- Grip surface of a conveyor pulley that drives a wet food belt by friction alone.
- It sits on a stainless shell 400 mm long: 113.5 mm across over the middle third, falling straight to 112 mm at both ends. That shape steers the belt and must show on the surface.
- Belt 380 mm wide, wrapped by 180°, total tension from 4,000 to 4,550 N, pull 930 N.
- Pulley diameter at most 145 mm.
- Fats, salt water, cleaning jets, 5 to 40 °C; in contact with a food belt.
- It must never creep on the shell or let water under it.
- 3,000 a year.

With 4,000 N in total and 930 N of pull, the strands carry 2,465 and 1,535 N. Over half a turn that needs a friction of ln(1.61)/π = 0.15, more than wet steel offers. Rubber gives it. NBR resists fats, and a food grade of 70 Shore A is firm enough to keep its shape under the belt.

The layer is 8 mm thick everywhere, so the outside repeats the shell's crown: 129.5 mm over the middle third, 128 mm at the ends. An even wall also cures evenly.

Raw rubber is wrapped round the primed shell and cured in a split mould. That bonds it over the whole length, so there is no joint to creep and no gap for water, which a slipped-on sleeve would have. The outer edges are rounded to 1 mm, so that they don't tear or hold dirt.

The part in build123d (millimetres):

```python
"""Lagging."""

from build123d import *

LAG_D, SHELL_D, LENGTH, CROWN = 129.5, 113.5, 400, 1.5


def crowned(d, *corner):
    return [(d - CROWN, -LENGTH / 2, *corner), (d, -LENGTH / 6), (d, LENGTH / 6), (d - CROWN, LENGTH / 2, *corner)]


outline = crowned(LAG_D, fillet, 1) + crowned(SHELL_D)[::-1]

with BuildPart() as body:
    with BuildSketch(Plane.XZ) as section:
        with BuildLine():
            Polyline([(d / 2, z) for d, z, *_ in outline], close=True)
        make_face()
        for d, z, *corner in outline:
            if corner:
                corner[0](section.vertices().sort_by_distance((d / 2, z))[0], corner[1])
    revolve(axis=Axis.Z)

result = body.part
```
